A 12 mm steel deck, 596 x 926 mm, carries a moulding press, a pump and a hot tank on a table. It is held round its edge by beams and sags in between. Design the member that supports it across the middle.

Datum is the deck's underside. The two side beams have facing sides 516 mm apart, from 0 to 40 mm below the datum, and your piece runs between them. Allow 1.5 kN at mid-span. The pump's shaft lines up with a drive on the table, so keep the sag under 0.5 mm. Cables cross from 50 mm below the deck downward. Twelve a year, indoors.

The limit here is sag, not strength. A 40 x 40 x 3 mm square tube has a second moment of about 97,000 mm⁴. With 1.5 kN in the middle of 516 mm it bends about 0.2 mm, even if its ends are free to turn, and the stress is about 40 MPa.

The 40 mm height matches the side beams, so the ends meet them flush for welding and the underside stays 10 mm above the cables. A flat top face gives the deck a broad seat that can be stitch-welded.

Mild steel S235 welds readily to both neighbours. The piece is a straight saw cut at each end, 516 mm long, without holes. It is painted with the base after welding.

The model, in FreeCAD:

```python
"""Middle beam, drawn on end: its length runs up z from 0, and the deck's underside is the plane y = 20."""

import FreeCAD as App
import Part
from FreeCAD import Vector

BASE_TUBE = 40
SQUARE_40 = {"w": BASE_TUBE, "h": BASE_TUBE, "wall": 3, "r": 4}
SHEET = 2  # side panels, one on each side of the deck
BASE_W = 600
DECK_W = BASE_W - 2 * SHEET


def rounded_bar(w, h, r, length):
    bar = Part.makeBox(w, h, length, Vector(-w / 2, -h / 2, 0))
    upright = [e for e in bar.Edges if abs(e.CenterOfMass.z - length / 2) < 1e-6]
    return bar.makeFillet(r, upright)


stock = SQUARE_40
length = DECK_W - 2 * BASE_TUBE

w, h, wall, r = stock["w"], stock["h"], stock["wall"], stock["r"]
outside = rounded_bar(w, h, r, length)
inside = rounded_bar(w - 2 * wall, h - 2 * wall, r - wall, length)

result = outside.cut(inside)
Part.show(result)
```
